Between a drone's arm clamp and its motor sits this part, which houses the motor controller and passes on up to 260 N of lift. With the motor's axis as origin and x along the arm, the clamp's flat top is 48 mm wide, runs from x -52 to 42, is tapped M4 at (-42, ±17) and (2, ±17), and lets cables up through a 20 x 22 mm slot at x 20; the 84 mm motor foot above is tapped M4 at (±19, ±31), with a 2 mm cover plate under it. The potted controller is 72 x 40 x 12 mm, lies at x -77 to -5, has a connector that makes it 20 mm high, and must lose its heat; the place is wet, and 3,600 are needed a year.

It needs a thin tray that conducts heat and is stiff enough to carry a motor. At 3,600 a year that suits die casting in A380. Bare A380 corrodes in the wet, so the tray is painted.

The tray is 130 x 52 mm and 25 mm high: a 3.5 mm floor plus the 20 mm connector leaves 1.5 mm under the cover. Walls are 2.5 mm, with 1.5° of draft outside and 2° inside. The controller is bonded flat to the floor, which hands its heat to the clamp below. Two of the floor screws lie under it, so all four are countersunk.

The motor's screws lie 31 mm off the centreline, outside the tray. A round flange, 82 mm across and 3 mm thick, widens the rim to reach them, and they go in from below. At the far end two bosses tapped M3 hold the cover down.

The cable slot and the motor's holes are cast. Straight holes would grip their core pins as the metal shrinks, so both have 3° of draft. It opens the motor's holes from 4.5 mm below, where the screws' heads bear, to 4.8 mm at the top. The tapped and countersunk holes are drilled afterwards.

CAD program (build123d, mm):

```python
"""Controller case."""

from collections import namedtuple
from build123d import *

TABLE_Z = 23
CASE_X = (-88, 42)
CASE_W = 52
CASE_TOP = 48
CASE_WALL = 2.5
CASE_FLOOR = 3.5
FLANGE_T = 3
CASE_SCREWS = [(x, y) for x in (-42, 2) for y in (-17, 17)]
LID_SCREWS = [(-82, y) for y in (-20, 20)]
LEAD_SLOT_X, LEAD_SLOT = 20, (20, 22)
BASE_D = 84
MOTOR_SCREWS = [(x, y) for x in (-19, 19) for y in (-31, 31)]
WINDOW_R = 8
DOWN = (0, 0, -1)
LOW = (Align.CENTER, Align.CENTER, Align.MIN)
HIGH = (Align.CENTER, Align.CENTER, Align.MAX)
Bore = namedtuple("Bore", "at along d depth thread pitch", defaults=(0, 0))  # thread: how deep it is tapped
COARSE = {3: 0.5, 4: 0.7, 5: 0.8, 6: 1, 8: 1.25}


def facing(at, way):
    return Location(Plane(origin=at, z_dir=way))


def rod(at, along, d, length, mode=Mode.ADD):
    with Locations(facing(at, along)):
        Cylinder(d / 2, length, align=LOW, mode=mode)


def core_size(hole):
    return round((hole.d - (hole.pitch or COARSE[hole.d])) * 20) / 20 if hole.thread else hole.d


def drill(holes):
    for hole in holes:
        if hole.thread < hole.depth:
            rod(hole.at, hole.along, core_size(hole), hole.depth, Mode.SUBTRACT)
        if hole.thread:
            rod(hole.at, hole.along, hole.d, hole.thread, Mode.SUBTRACT)


def window(plane, size, radius=WINDOW_R, at=(0, 0)):
    with BuildSketch(plane) as sketch:
        with Locations(at):
            RectangleRounded(*size, radius)
    return sketch.sketch


def lead_slot():
    return window(Plane.XY, LEAD_SLOT, 4.5, (LEAD_SLOT_X, 0))


def case_plan(inset=0, flange=False):
    with BuildSketch(Plane.XY.offset(CASE_TOP)) as plan:
        with Locations((sum(CASE_X) / 2, 0)):
            RectangleRounded(CASE_X[1] - CASE_X[0] - 2 * inset, CASE_W - 2 * inset, 6 - inset)
        if flange:
            Circle(BASE_D / 2 - 1)
    return plan.sketch


CASE_HOLES = [Bore((x, y, CASE_TOP), DOWN, 3, 10, 8) for x, y in LID_SCREWS]
CASE_SINK, CASE_H = 9, CASE_TOP - TABLE_Z
CASE_SUNK_HOLES = [Bore((x, y, TABLE_Z + CASE_FLOOR), DOWN, 4.5, CASE_FLOOR) for x, y in CASE_SCREWS]


def case_body():
    with BuildPart() as body:
        extrude(case_plan(), -CASE_H, taper=1.5)
        extrude(case_plan(flange=True), -FLANGE_T, taper=1.5)
    return body.part


drilled = True

with BuildPart() as case:
    add(case_body())
    extrude(case_plan(CASE_WALL), CASE_FLOOR - CASE_H, taper=2, mode=Mode.SUBTRACT)
    fillet(case.edges().filter_by_position(Axis.Z, TABLE_Z + CASE_FLOOR - 0.1, TABLE_Z + CASE_FLOOR + 0.1), 0.8)
    with Locations(*[(x, y, TABLE_Z + 1) for x, y in LID_SCREWS]):
        Cone(4.8, 4, CASE_H - 1, align=LOW)
    extrude(Pos(0, 0, TABLE_Z) * lead_slot(), CASE_FLOOR, taper=-3, mode=Mode.SUBTRACT)
    with Locations(*[(x, y, CASE_TOP - FLANGE_T) for x, y in MOTOR_SCREWS]):  # cast, with 3 deg of draft
        Cone(4.5 / 2, 4.81 / 2, FLANGE_T, align=LOW, mode=Mode.SUBTRACT)
    if drilled:
        drill([*CASE_HOLES, *CASE_SUNK_HOLES])
        with Locations(*[hole.at for hole in CASE_SUNK_HOLES]):
            Cone(0, CASE_SINK / 2, CASE_SINK / 2, align=HIGH, mode=Mode.SUBTRACT)

result = case.part
```
